This housing turns on a robot's elbow and carries its forearm. From the elbow axis, x is forward, y left and z up. A reducer seats at y = 22 mm (280 mm register, sixteen M12 on a 304 mm circle). Its motor seats at y = −18 from the right (114.3 mm spigot, four M12 on 200). The forearm's gear cover closes a face at x = 250 (ten M10, two 10 mm dowels), about an axis at z = 225. On that axis turn wheels of up to 154 mm. Three motors with 130 mm square flanges, 110 mm spigots and four M8 each on 145 mm seat at x = 110 and drive them at centre distances of 125, 118 and 67 mm. The gears run in grease. The forearm's tip carries 165 kg at x = 1,495. In a runaway, end stops push with 80 kN at y = 83 and a radius of 204 mm, at −7.5° and 73.5° from forward. The lower arm, which carries these stops, lies to the left: from y = 50 within 180 mm of the axis, and from y = 104 beyond. On top, at z = 366, sit a cable clamp (two M6, 52 mm apart) and an earth screw (M6). Two hundred a year.

Two gear rooms at right angles, five drive seats and two stop lugs in one stiff piece call for a casting. Ductile iron in a sand core package suits 200 a year, and it takes the stop's blow without cracking. It is then milled from four sides, drilled and tapped.

- A 360 mm ring, 69 mm wide, holds the elbow reducer and motor on one axis. The neck to the gearbox is just as wide and blends into it with 16 mm radii. With the load pushed sideways at 1 g, I estimate 75 MPa there, to be tested.
- The gearbox follows a belt round the gears, with 20 mm walls and 3 mm of air round the largest wheel.
- The motors' angles round the forearm axis are free. I set them so that neighbours stand 131.6 mm apart, which just clears their 130 mm flanges.
- The stop lugs are cast on, outside the ring.
- Threaded ports let grease in and out.
- Milling would leave sharp edges round the gear cover's face, the pads of the three motors and the recess of the elbow motor. The housing is too large to be tumbled and hands meet these edges, so they are broken by 0.5 mm. The ring's own faces stay as cast.

The model, in CadQuery:

```python
"""Elbow housing."""

import math
import cadquery as cq

PITCH = {6: 1, 8: 1.25, 10: 1.5, 12: 1.75}
CORE = {6: 5, 8: 6.8, 10: 8.5, 12: 10.2}
CLEAR = {8: 9}


def polar(radius, angle, centre=(0, 0)):
    return centre[0] + radius * math.cos(math.radians(angle)), centre[1] + radius * math.sin(math.radians(angle))


def ring(radius, count, first=0):
    return [polar(radius, first + 360 * k / count) for k in range(count)]


LEAD = 1
EDGE_BREAK = 0.5  # on the cut edges that a hand meets, since the housing is too large to be tumbled
MAIN_MOTOR_FLANGE, MAIN_MOTOR_SPIGOT_D = 18, 114.3
WRIST_MOTOR_SQUARE, WRIST_MOTOR_FLANGE, WRIST_MOTOR_SPIGOT_D = 130, 14, 110
MAIN_REDUCER_PILOT_D, MAIN_REDUCER_FLANGE_D, MAIN_REDUCER_SEAT = 280, 325, 40
ELBOW_RISE = 225
J3_RANGE = (-56, 170)
J3_Y, MOTOR_WALL, HOUSING_FACE = -18, 24, 65  # the motor's seat on the joint's axis, and depths from it
FACE_Y = J3_Y + HOUSING_FACE
CRUSH_D = 32
CRUSH_L = 50
BUFFER_T = 5
OVERRUN = 1
STOP_SPAN = 25.5
STOP_HALF = 38
STOP_ANGLE = 180
STOP_SIN, STOP_COS = math.sin(math.radians(STOP_SPAN)), math.cos(math.radians(STOP_SPAN))
BUFFER_R = (STOP_HALF + (CRUSH_L + BUFFER_T) * STOP_COS) / STOP_SIN
ARM_INNER_Y = 104
RING_R = 180
RING_Y = -22
BOX_REAR = 110
BOX_FRONT = 250
BOX_WALL = 20
WRIST_MODULE = 2
STAGES = {"J4": (50, 75, 215), "J5": (50, 68, 149.5), "J6": (25, 42, 63.5)}  # pinion, wheel, the motor's bearing
MOTOR_YZ = {axis: polar(WRIST_MODULE * (small + large) / 2, angle) for axis, (small, large, angle) in STAGES.items()}
GEAR_ROOM = [(0, 0, 80), (*MOTOR_YZ["J6"], 36), (*MOTOR_YZ["J5"], 58), (*MOTOR_YZ["J4"], 58)]
GEAR_COVER_BOLTS = [polar(r + BOX_WALL / 2, angle, (y, z)) for (y, z, r), angles in
                    zip(GEAR_ROOM, ((-60, -30, 0), (40, 100), (80, 160), (180, 240, 300))) for angle in angles]
GEAR_COVER_DOWELS = [(0, -99), polar(GEAR_ROOM[3][2] + BOX_WALL / 2, 210, MOTOR_YZ["J4"])]
CLAMP_H = 29
ELBOW_TOP = 366
PORT_R = 108  # beside a main motor
REGISTER_PLAY = 0.12  # of the large seats, which are milled by circling
GREASE_ROOM_R = 130
J3_RECESS_R, J3_RECESS, ELBOW_NECK_TOP, ELBOW_BLEND = 120, J3_Y - RING_Y, 206, 16


def joined(work, ends):
    """Draws points and three-point arcs, with straight lines between them."""
    work = work.moveTo(*ends[0][0])
    for k, part in enumerate(ends):
        if k:
            work = work.lineTo(*part[0])
        if len(part) == 3:
            work = work.threePointArc(part[1], part[2])
    return work.close()


def outline(work, points):
    """Draws a closed outline from its corners; a third number is the corner's radius."""
    ends = []
    for before, here, after in zip(points[-1:] + points[:-1], points, points[1:] + points[:1]):
        if len(here) < 3:
            ends.append([here])
            continue
        p = cq.Vector(*here[:2])
        a, b = (cq.Vector(*before[:2]) - p).normalized(), (cq.Vector(*after[:2]) - p).normalized()
        half = math.acos(a.dot(b)) / 2
        run = here[2] / math.tan(half)
        arc = (p + a * run, p + (a + b).normalized() * (here[2] / math.sin(half) - here[2]), p + b * run)
        ends.append([v.toTuple()[:2] for v in arc])
    return joined(work, ends)


def belt(work, circles, grow=0):
    """Draws the outline of a belt round circles (x, y, radius), taken anticlockwise."""
    leaves = [math.degrees(math.atan2(b[1] - a[1], b[0] - a[0]) - math.acos((a[2] - b[2]) / math.dist(a[:2], b[:2])))
              for a, b in zip(circles, circles[1:] + circles[:1])]
    return joined(work, [[polar(c[2] + grow, on + (off - on) % 360 * share, c) for share in (0, 0.5, 1)]
                         for c, on, off in zip(circles, leaves[-1:] + leaves[:-1], leaves)])


def bore(body, plane, origin, seats, lead=LEAD):
    """Cuts (diameter, mouth, floor) seats with a lead-in, along the y of a plane."""
    for d, mouth, floor in seats:
        way, r = math.copysign(1, floor - mouth), d / 2
        profile = [(0, mouth), (r + lead, mouth), (r, mouth + way * lead), (r, floor), (0, floor)]
        body = body.cut(cq.Workplane(plane, origin=origin).polyline(profile).close().revolve(360, (0, 0, 0), (0, 1, 0)))
    return body


def drill(body, face, d, depth, spots=((0, 0),)):
    """Like holes that start in a workplane and run along its -z."""
    return body.cut(face.pushPoints(list(spots)).circle(d / 2).extrude(-depth))


def tap(body, face, size, depth, spots=((0, 0),), core_depth=0):
    body = drill(body, face, size, depth, spots)
    return drill(body, face, CORE[size], core_depth or depth + math.ceil(2 * PITCH[size]), spots)


def port(body, face, size, depth, spots=((0, 0),)):
    """A grease passage, tapped at its mouth."""
    return tap(body, face, size, 1.5 * size + 2, spots, depth)


def bolt_depth(size, length, grip):
    """The depth of thread for a bolt; grip is the metal under its head."""
    return math.ceil(length - grip + 1.6 * PITCH[size])


def on_ring(radius, angle, depth):
    """A workplane that faces outward from the J3 axis."""
    z, x = polar(radius, angle)
    return cq.Workplane(cq.Plane((x, J3_Y + depth, z), (0, 1, 0), (x, 0, z)))


def stop_lugs(travel):
    """The two lugs, in x and z, that meet the stop of the axis as it goes through this travel."""
    faces = [(90 - STOP_ANGLE - end + way * (STOP_SPAN + OVERRUN), way) for end, way in zip(sorted(travel), (1, -1))]
    tip = BUFFER_R + CRUSH_D / 2 + 2
    return [[polar(170, face), (*polar(tip, face), 2), (*polar(tip, face + 10 * way), 8), polar(170, face + 22 * way)] for face, way in faces]


def across(x):
    """A workplane across the forearm's axis."""
    return cq.Workplane("YZ", origin=(x, 0, ELBOW_RISE))


def elbow_blends():
    length = BOX_FRONT - 6 - (BOX_REAR + 4)
    web = cq.Workplane("XY").box(length, FACE_Y - RING_Y, 150, centered=False).translate((BOX_REAR + 4, RING_Y, ELBOW_RISE - 150))
    return (
        belt(across(BOX_REAR + 4), GEAR_ROOM, BOX_WALL).extrude(length)
        .union(web)
        .edges("|X")
        .filter(lambda e: round(e.Center().y) in (RING_Y, FACE_Y) and -140 < e.Center().z - ELBOW_RISE < 0)
        .fillet(ELBOW_BLEND)
    )


# the pad under a wrist motor; its edge is broken before the three pads merge
motor_pad = (
    across(BOX_REAR)
    .rect(WRIST_MOTOR_SQUARE + 8, WRIST_MOTOR_SQUARE + 8)
    .extrude(BOX_WALL)
    .edges("|X").fillet(16)
    .faces("<X").edges().chamfer(EDGE_BREAK)
)
RING_BOSSES = [on_ring(RING_R + 4, angle, 44) for angle in (-53, -163)]  # tapped, for the user's brackets
GEAR_PORT = cq.Workplane("YX", origin=(205, MOTOR_YZ["J4"][0], ELBOW_RISE + MOTOR_YZ["J4"][1] - GEAR_ROOM[3][2] - BOX_WALL - 2))

# the neck, as wide as the ring, and its blends into the gearbox; 165 kg at 1 g sideways stress it to 75 MPa at most
elbow = outline(
    cq.Workplane("XZ", origin=(0, FACE_Y, 0)),
    [polar(RING_R - 1, -31), (BOX_FRONT - 6, 60, 40), (BOX_FRONT - 6, ELBOW_NECK_TOP), (BOX_REAR + 10, ELBOW_NECK_TOP), polar(RING_R - 1, 101)],
).extrude(FACE_Y - RING_Y)
# the gearbox, with the edge of the gear cover's face broken
elbow = elbow.union(
    belt(across(BOX_REAR + 4), GEAR_ROOM, BOX_WALL)
    .extrude(BOX_FRONT - BOX_REAR - 4)
    .faces(">X").edges().chamfer(EDGE_BREAK)
)
elbow = elbow.union(elbow_blends())
for y, z in MOTOR_YZ.values():
    elbow = elbow.union(motor_pad.translate((0, y, z)))
elbow = elbow.union(
    cq.Workplane("XY", origin=(132, -80, 325))
    .box(244 - 132, 35 + 80, ELBOW_TOP - 325, centered=False)
    .edges("|Z").fillet(10)
)
elbow = elbow.union(GEAR_PORT.circle(14).extrude(-10))
for lug in stop_lugs(J3_RANGE):
    elbow = elbow.union(outline(cq.Workplane("XZ", origin=(0, ARM_INNER_Y - 4, 0)), lug).extrude(ARM_INNER_Y - 8))
elbow = elbow.cut(
    cq.Workplane("ZX", origin=(0, FACE_Y, 0))
    .circle(RING_R + 5).extrude(70)
    .faces("<Y").edges().fillet(4)
)
elbow = elbow.union(cq.Workplane("ZX", origin=(0, RING_Y, 0)).circle(RING_R).extrude(FACE_Y - RING_Y))
for boss in RING_BOSSES:
    elbow = elbow.union(boss.circle(14).extrude(-8))

# the wall and shelf that guard the J3 motor
elbow = elbow.union(
    cq.Workplane("YZ", origin=(140, 0, 0))
    .polyline([(0, -150), (0, 130), (-150, 110), (-168, -150)]).close()
    .extrude(14)
)
elbow = elbow.union(
    outline(
        cq.Workplane("XZ", origin=(0, FACE_Y - 3, 0)),
        [(38, -125), (52, -186), (68, -186), (72, -142, 10), (140, -142, 6), (140, -160), (158, -160), (158, -125)],
    ).extrude(FACE_Y - 3 + 170)
)

elbow = elbow.cut(belt(across(BOX_REAR + BOX_WALL), GEAR_ROOM).extrude(BOX_FRONT + 10 - BOX_REAR - BOX_WALL))
elbow = elbow.cut(cq.Workplane("ZX", origin=(0, J3_Y + MOTOR_WALL, 0)).circle(GREASE_ROOM_R).extrude(HOUSING_FACE - MOTOR_WALL))
# the J3 motor's recess, with the edge of its mouth broken
elbow = bore(elbow, "XY", (0, J3_Y, 0), [(2 * J3_RECESS_R, -J3_RECESS, 0)], EDGE_BREAK)
elbow = bore(elbow, "XY", (0, J3_Y, 0), [
    (MAIN_REDUCER_FLANGE_D + 2, HOUSING_FACE, MAIN_REDUCER_SEAT),
    (MAIN_REDUCER_PILOT_D + REGISTER_PLAY, MAIN_REDUCER_SEAT, MOTOR_WALL),
    (MAIN_MOTOR_SPIGOT_D, MOTOR_WALL, -8),
    (MAIN_MOTOR_SPIGOT_D, 0, 10),
])
for axis, (y, z) in MOTOR_YZ.items():
    elbow = bore(elbow, "YX", (BOX_REAR, y, ELBOW_RISE + z),
                 [(WRIST_MOTOR_SPIGOT_D, 0, 6), (WRIST_MODULE * (STAGES[axis][0] + 3), 6, BOX_WALL + 4)])

# left
elbow = tap(elbow, cq.Workplane("ZX", origin=(0, J3_Y + MAIN_REDUCER_SEAT, 0)), 12, bolt_depth(12, 40, 22), ring(152, 16))

# right
motor_face = cq.Workplane("XZ", origin=(0, J3_Y, 0))
elbow = tap(elbow, motor_face, 12, bolt_depth(12, 30, MAIN_MOTOR_FLANGE), ring(100, 4, 45))
elbow = port(elbow, motor_face, 10, MOTOR_WALL, [(-PORT_R, 0)])
elbow = port(elbow, motor_face, 12, MOTOR_WALL, [(0, -PORT_R)])

# holes in the neck, by which the casting is held for machining
elbow = drill(elbow, cq.Workplane("XZ", origin=(0, RING_Y, 0)), CLEAR[8], FACE_Y - RING_Y, [(192, 64), (214, 52)])

# front
elbow = tap(elbow, across(BOX_FRONT), 10, bolt_depth(10, 30, 14), GEAR_COVER_BOLTS)
elbow = drill(elbow, across(BOX_FRONT), 10, 24 / 2 + 2, GEAR_COVER_DOWELS)

# rear
for y, z in MOTOR_YZ.values():
    elbow = tap(elbow, cq.Workplane("ZY", origin=(BOX_REAR, y, ELBOW_RISE + z)), 8, bolt_depth(8, 25, WRIST_MOTOR_FLANGE), ring(72.5, 4, 45))

# jig
elbow = tap(elbow, cq.Workplane("XY", origin=(200, -20, ELBOW_TOP)), 6, bolt_depth(6, 65, 2 * CLAMP_H), [(-26, 0), (26, 0)])
elbow = port(elbow, cq.Workplane("XY", origin=(148, -60, ELBOW_TOP)), 10, 48)
elbow = port(elbow, GEAR_PORT, 12, BOX_WALL + 3)
elbow = tap(elbow, cq.Workplane("XY", origin=(228, -66, ELBOW_TOP)), 6, bolt_depth(6, 8, 0.7))
elbow = drill(elbow, on_ring(RING_R, 225, HOUSING_FACE - 6), 3, 4)  # a drilled witness mark on the rim
for boss in RING_BOSSES:
    elbow = tap(elbow, boss, 8, 10)

result = elbow
```
